300 a year are needed of a charging pole for the underside of an outdoor robot, which drives over a ground dock and parks on it.

- The dock's sprung contact presses upward, with 4 mm of travel. It slides along the pole as the robot arrives, from either end.
- Parking error: 30 mm each way along, 15 mm each way across.
- 6 A at up to 29.2 V. A second pole of opposite polarity lies 64 mm to the side, centre to centre; keep at least 20 mm between them.
- The pole sits under a plastic block, 76 mm long, with two 3.4 mm passages 15 mm each side of its centre. The leads are connected above the block.
- The robot's metal floor is 11.6 mm above the pole's upper face.
- Rain, road dirt and sliding wear.

Parking error sets the face: 77 mm of flat covers ±30 mm along, and 40 mm covers ±15 mm across. At 64 mm pitch, 24 mm stay open to the other pole.

Copper takes solder and carries 6 A without noticeable heating. Tinning protects it outdoors. It is cut by laser from 3.04 mm sheet and bent.

Both ends turn up at 20° over 16 mm. They rise 5.5 mm, more than the dock contact's 4 mm travel, so it is pressed down gently from either direction. The bends start beyond the block's 76 mm, and the tips stay about 6 mm below the floor.

Two countersunk holes, 30 mm apart, take M3 brass screws that are soldered in and become the terminals above the block. The sheet is thick enough to sink their 1.9 mm heads fully, so the dock's contact slides over a flush face.

CAD program (OpenSCAD, mm):

```openscad
// Charge contact.

$fn = 96;
eps = 0.01;

SCREW = 3;
CLEAR = 3.4;  // ISO 273
SUNK_HEAD = 2.24;  // ISO 10642, in diameters
SHEET = 3.04;
SHEET_R = 4;
CONTACT = [80, 40, SHEET];
CONTACT_SCREWS = 15;
CONTACT_RAMP = 16;  // both ends are bent up, and lead the dock's contacts on
CONTACT_RAMP_ANGLE = 20;
BEND_STEP = 2;  // degrees

// Countersunk hole, with its mouth at z = 0 and the sheet above it.
module sunk_hole(screw, d, depth) {
    head = SUNK_HEAD * screw;
    translate([0, 0, -eps]) {
        cylinder(d = d, h = depth + 2 * eps);
        cylinder(r1 = head / 2 + eps, r2 = d / 2 - eps, h = (head - d) / 2 + 2 * eps);
    }
}

// Bent sheet: the lower face runs through the bend points, and the metal lies above it.
module bent_section(length, ramp, angle, t, r) {
    centre = [length / 2 - (r + t) * tan(angle / 2), r + t];
    tip = [length / 2 + ramp * cos(angle), ramp * sin(angle)];
    right = concat(
        [for (a = [0 : BEND_STEP : angle]) centre + (r + t) * [sin(a), -cos(a)]],
        [tip, tip + t * [-sin(angle), cos(angle)]],
        [for (a = [angle : -BEND_STEP : 0]) centre + r * [sin(a), -cos(a)]]
    );
    left = [for (i = [len(right) - 1 : -1 : 0]) [-right[i][0], right[i][1]]];
    polygon(concat(right, left));
}

difference() {
    rotate([90, 0, 0])
        linear_extrude(CONTACT[1], center = true)
            bent_section(CONTACT[0], CONTACT_RAMP, CONTACT_RAMP_ANGLE, CONTACT[2], SHEET_R);
    for (x = [-CONTACT_SCREWS, CONTACT_SCREWS])
        translate([x, 0, 0])
            sunk_hole(SCREW, CLEAR, SHEET);
}
```
